Inside a robot's turret a cable harness rises from below, arches over, and leaves to the side. Two bought clips hold it, and this part holds the clips.

Heights are from the plate it stands on; sideways distances are from the centreline of the first bundle.
- First bundle: 38 mm thick, level, 314 mm up.
- Second bundle: 25 mm thick, parallel to the first, 196 mm up and 38 to 43 mm to the side.
- The clips' middles lie 30 mm apart along the bundles. Each clip puts 2.3 mm between bundle and seat, is 14.4 mm wide, and takes one M5 screw 8 mm below the bundle's edge.
- The plate offers two M5 threads, 47.3 mm to the side and 22 mm apart along the bundles.
- A hard stop throws 25 N sideways at the upper clip.
- There is no room for a spanner behind the clips. 100 a year.

Two bundles pass each other close by, so one upright strip between them can carry a clip on each face. It is laser-cut from S235 and bent once into an L, with a 36 mm foot and a height of 323 mm.

The strip is 4.76 mm thick. At the bend, 25 N × 0.31 m gives 7.7 N m, and with a width of 45 mm that is 45 MPa. A 3 mm strip would also hold, but would be nearly four times as limp and let the harness shake.

The thickness also gives six turns of M5 thread, so the clip screws need no nuts. The 45 mm width covers both clips, set 15 mm to either side of the middle. The foot has two 5.5 mm holes.

CAD program (FreeCAD, mm):

```python
"""Main clip bracket."""

import math

import FreeCAD as App
import Part
from FreeCAD import Vector

CLEAR = {3: 3.4, 4: 4.5, 5: 5.5, 6: 6.6, 8: 9, 10: 11, 12: 13.5, 16: 17.5, 20: 22}  # clearance holes, ISO 273
GUSSET_T = 4.76
BEND_R = GUSSET_T  # inside radius on the brake
CLIP_T = 0.8
CLIP_LINER = 1.5
CLIP_REACH = 8
SHOULDER_Z = 434
LARGE_OUT = 52
MAIN_RIM, MAIN_THICK = 22, 36
MAIN_BUNDLE, MAIN_HIGH = 38, 314
ELBOW_BUNDLE = 25
HOLDER_FOOT, HOLDER_T = 36, GUSSET_T  # the clip brackets
TURRET_CLIP_Y = 15
BASE_SEAT = 150
SWING_FACE = BASE_SEAT + LARGE_OUT + MAIN_RIM  # where the turret sits on its gear plate


def folded(face, foot, high, t, length):
    """Bent sheet along y, with its foot toward +x and its upright on the face."""
    outer = BEND_R + t
    cx, cz = face + outer, outer  # centre of the bend
    y = -length / 2

    def bend(radius):
        d = radius * math.sqrt(0.5)
        return Part.Arc(Vector(cx, y, cz - radius), Vector(cx - d, y, cz - d), Vector(cx - radius, y, cz)).toShape()

    section = Part.Wire([
        Part.makeLine(Vector(face + foot, y, 0), Vector(cx, y, 0)),
        bend(outer),
        Part.makeLine(Vector(face, y, cz), Vector(face, y, high)),
        Part.makeLine(Vector(face, y, high), Vector(face + t, y, high)),
        Part.makeLine(Vector(face + t, y, high), Vector(face + t, y, cz)),
        bend(BEND_R),
        Part.makeLine(Vector(cx, y, t), Vector(face + foot, y, t)),
        Part.makeLine(Vector(face + foot, y, t), Vector(face + foot, y, 0)),
    ])
    return Part.Face(section).extrude(Vector(0, length, 0))


# From the axis to the face that the clip lies on.
holder_face = MAIN_BUNDLE / 2 + CLIP_LINER + CLIP_T
holder_middle = (MAIN_BUNDLE / 2 + CLIP_REACH - 2) / 2
holder_screws = [(holder_face + HOLDER_FOOT - 10, s * 11) for s in (-1, 1)]

# The clips on the bracket: the bundle's diameter, and the y and z of the seat under it.
shoulder = SHOULDER_Z - SWING_FACE - MAIN_THICK + MAIN_RIM
holder_clips = [(MAIN_BUNDLE, TURRET_CLIP_Y, MAIN_HIGH), (ELBOW_BUNDLE, -TURRET_CLIP_Y, shoulder)]

bracket = folded(holder_face, HOLDER_FOOT, MAIN_HIGH + 9, HOLDER_T, 2 * holder_middle + 20)
holes = [Part.makeCylinder(CLEAR[5] / 2, HOLDER_T + 2, Vector(x, y, -1)) for x, y in holder_screws]
for bundle, y, z in holder_clips:
    start = Vector(holder_face - 1, y, z - bundle / 2 - CLIP_REACH)
    holes.append(Part.makeCylinder(5 / 2, HOLDER_T + 2, start, Vector(1, 0, 0)))

result = bracket.cut(holes)
Part.show(result)
```
